- One of two parallel uprights that carry a flat camera tag over a running robot.
- Below: a polystyrene foot plate 3 mm thick, its top taken as height 0, with a through slot 3.3 mm wide and 16.7 mm long over its round ends.
- Above: a 3 mm polystyrene tag plate with a groove 3.3 mm wide, 28.7 mm long over its round ends and 1.5 mm deep.
- Wires loop up to 44 mm between foot and tag plate. The robot's height limit leaves 56.9 mm for wall, plate and the 0.5 mm tag together.
- The walls' middle planes are 21 mm apart, and a circuit board 16 mm wide runs between them.
- The tag and its plate weigh 9 g. Allow ten times gravity sideways.
- Ten a year, bonded at both ends.

The height is bounded by the wires below and the limit above. At 53 mm, less the 1.5 mm that enters the groove, the tag plate clears the wire loops by about 7 mm. With the plate's 3 mm and the tag's 0.5 mm the top comes to 55 mm, which is only 1.9 mm inside the room.

Polystyrene sheet of 3 mm fits both slots with 0.3 mm to spare and leaves 1 mm beside the circuit board. It bonds well to plates of the same plastic. The wall is 26 mm wide, which fills the groove up to its round ends and keeps the tag from rocking.

At the bottom a tenon 14 mm wide and 2.5 mm long stops short of the slot's far side, so the shoulders do the seating. A router can't cut a sharp inside corner, so a 3 mm relief at each side of the tenon lets the shoulders sit flat. Sideways, 0.9 N at 54 mm shared by two tenons gives 24 / 21 = 1.1 MPa.

CAD program (FreeCAD, mm):

```python
"""Stand wall. Lies flat on z = 0; Y is upright in the robot, with the shoulders on y = 0."""

import FreeCAD as App
import Part
from FreeCAD import Vector

SHEET_T = 3
WALL_W = 26
WALL_H = 53
TENON_W, TENON_L, RELIEF_D = 14, 2.5, 3  # the tenon ends within the 3 mm foot plate

wall_x = WALL_W / 2
tenon_x = TENON_W / 2
relief_x = (TENON_W + RELIEF_D) / 2
relief_r = RELIEF_D / 2

wall_lines = Part.makePolygon([
    Vector(relief_x + relief_r, 0, 0),
    Vector(wall_x, 0, 0),
    Vector(wall_x, WALL_H, 0),
    Vector(-wall_x, WALL_H, 0),
    Vector(-wall_x, 0, 0),
    Vector(-relief_x - relief_r, 0, 0),
])
tenon_lines = Part.makePolygon([
    Vector(-tenon_x, 0, 0),
    Vector(-tenon_x, -TENON_L, 0),
    Vector(tenon_x, -TENON_L, 0),
    Vector(tenon_x, 0, 0),
])
left_relief = Part.Arc(
    Vector(-relief_x - relief_r, 0, 0),
    Vector(-relief_x, relief_r, 0),
    Vector(-tenon_x, 0, 0),
).toShape()
right_relief = Part.Arc(
    Vector(tenon_x, 0, 0),
    Vector(relief_x, relief_r, 0),
    Vector(relief_x + relief_r, 0, 0),
).toShape()

profile = Part.Wire(wall_lines.Edges + [left_relief] + tenon_lines.Edges + [right_relief])
wall = Part.Face(profile).extrude(Vector(0, 0, SHEET_T))

result = wall
Part.show(result)
```
